Each side of a delivery robot has a tilting beam that pairs a drive wheel with a castor. Please design the beam. Heights are from the floor, lengths from the wheel axle.

- Pivot: 12 mm pin, 79 ahead, 94 high, in two flanged bushes, 14 outside and 12 long.
- Axle: 16 mm, 13 across level flats, 82.5 high. It enters from below; a cap with two M6 screws, 30 apart, holds it.
- Castor plate: top face 93 high, two M6 screws 136 and 164 ahead. The castor touches the floor up to 165 ahead, 29 outboard of the beam's middle; the wheel stands 64 outboard.
- A 12 mm post passes through, 45 behind. Its 26 mm rubber stops, faces 62 and 120.5 high, end the swing at 6 degrees each way.
- A 10 mm locking bolt, top 74.2 high, shoots under the tail 89 behind, with 2 mm to spare.

There are 33 mm of width. Knocks put 620 N on the pivot. We need 4,000 a year.

The bores and seats must lie true to each other, so I mill the beam from sawn 6061-T6 bar, 30 mm square and 267 long. The 30 mm width fits the room and grips the axle's flats.

Its underside lies 76.2 high: 2 mm over the bolt, and 0.2 above the axle's lower flat, so the cap clamps the axle and not the beam. The axle seat is 16.1 wide. One 14 mm bore takes both bushes, chamfered at each end.

In front I cut the underside away up to 93 for the castor plate. That leaves a tongue 13.2 thick, tapped M6 right through. With the castor swung forward it carries 620 x 79 / 165 = 297 N, 55 mm from the tongue's root. That bends it with 297 x 55 / 871 mm³ = 19 MPa, and the castor's offset adds about 7 in twist: little for this alloy.

The post's hole is 20 mm. The beam shifts by about 2.5 mm there as it tilts, and has 4.

The part in build123d (millimetres):

```python
"""Rocker."""

import math
from functools import cache
from build123d import *

WHEEL_D = 165
AXLE_FLATS = 13
CASTOR_YS = (-150, 153)
CASTOR_H = 87
PIVOT_Y = -79
PIVOT_Z = 94
BUSH_D = 14
BUSH_T = 1
ROCKER_W, ROCKER_ENDS, TONGUE_Y, CAP_SCREWS, CLAMP_GAP, SEAT_W = 30, (-172, 95), -110, 30, 0.2, 16.1
ARM_T = 6
ARM_SCREWS = 28
BUMP_Y = 45
BUMP_HOLE = 20
THREAD_DEPTH = 14
DRILL_DEPTH = 18
SEAT_Z, TONGUE_Z = (WHEEL_D + AXLE_FLATS) / 2, CASTOR_H + ARM_T
ROCKER_Z = SEAT_Z - AXLE_FLATS + CLAMP_GAP
SIDES = (-1, 1)
UP = (0, 0, 1)
DOWN = (0, 0, -1)
REAR = (0, 1, 0)
RIGHT = (1, 0, 0)
UNDER = (Align.CENTER, Align.CENTER, Align.MAX)
CUT = Mode.SUBTRACT


def tan(degrees):
    return math.tan(math.radians(degrees))


def aim(point, way, x_way=None):
    """A place whose z points along way."""
    return Plane(point, x_dir=x_way or (REAR if way[0] else RIGHT), z_dir=way).location


def outline(points, radius=0):
    with BuildSketch() as sketch:
        with BuildLine():
            Polyline(*points, close=True)
        make_face()
        if radius:
            fillet(sketch.vertices(), radius)
    return sketch.sketch


def panel(x0, x1, y0, y1, radius=0):
    return outline([(x0, y0), (x1, y0), (x1, y1), (x0, y1)], radius)


def along_z(sketch, z0, z1, mode=Mode.ADD):
    extrude(Plane.XY.offset(z0) * sketch, z1 - z0, dir=UP, mode=mode)


def along_x(sketch, x0, x1, mode=Mode.ADD):
    """The sketch is drawn in y and z."""
    extrude(Plane.YZ.offset(x0) * sketch, x1 - x0, dir=RIGHT, mode=mode)


def holes(places, d, depth, mode=CUT):
    """Each place lies on the face and looks out of it."""
    with Locations(*places):
        Cylinder(d / 2, depth, align=UNDER, mode=mode)


def blind_holes(places, d, depth):
    holes(places, d, depth)
    with Locations(*(at * Pos(0, 0, -depth) for at in places)):
        Cone(0, d / 2, d / 2 / tan(59), align=UNDER, mode=CUT)


def blind_threads(places, d, core):
    holes(places, d, THREAD_DEPTH)
    blind_holes(places, core, DRILL_DEPTH)


def through(points, d, z0, z1):
    holes([Pos(x, y, z1) for x, y in points], d, z1 - z0)


@cache
def make_rocker():  # the axle, the castor arm and the bolt bear up into its underside
    half, top = ROCKER_W / 2, ROCKER_Z + ROCKER_W
    with BuildPart() as rocker:
        along_z(panel(-half, half, *ROCKER_ENDS), ROCKER_Z, top)
        holes([aim((half, PIVOT_Y, PIVOT_Z), RIGHT)], BUSH_D, ROCKER_W)
        chamfer(rocker.edges().filter_by(GeomType.CIRCLE), BUSH_T)
        along_x(panel(ROCKER_ENDS[0], TONGUE_Y, ROCKER_Z, TONGUE_Z), -half, half, CUT)
        along_x(panel(-SEAT_W / 2, SEAT_W / 2, ROCKER_Z, SEAT_Z), -half, half, CUT)
        blind_threads([aim((0, k * CAP_SCREWS / 2, ROCKER_Z), DOWN) for k in SIDES], 6, 5)
        through([(0, CASTOR_YS[0] + k * ARM_SCREWS / 2) for k in SIDES], 6, TONGUE_Z, top)
        through([(0, BUMP_Y)], BUMP_HOLE, ROCKER_Z, top)
    return rocker.part


result = make_rocker()
```
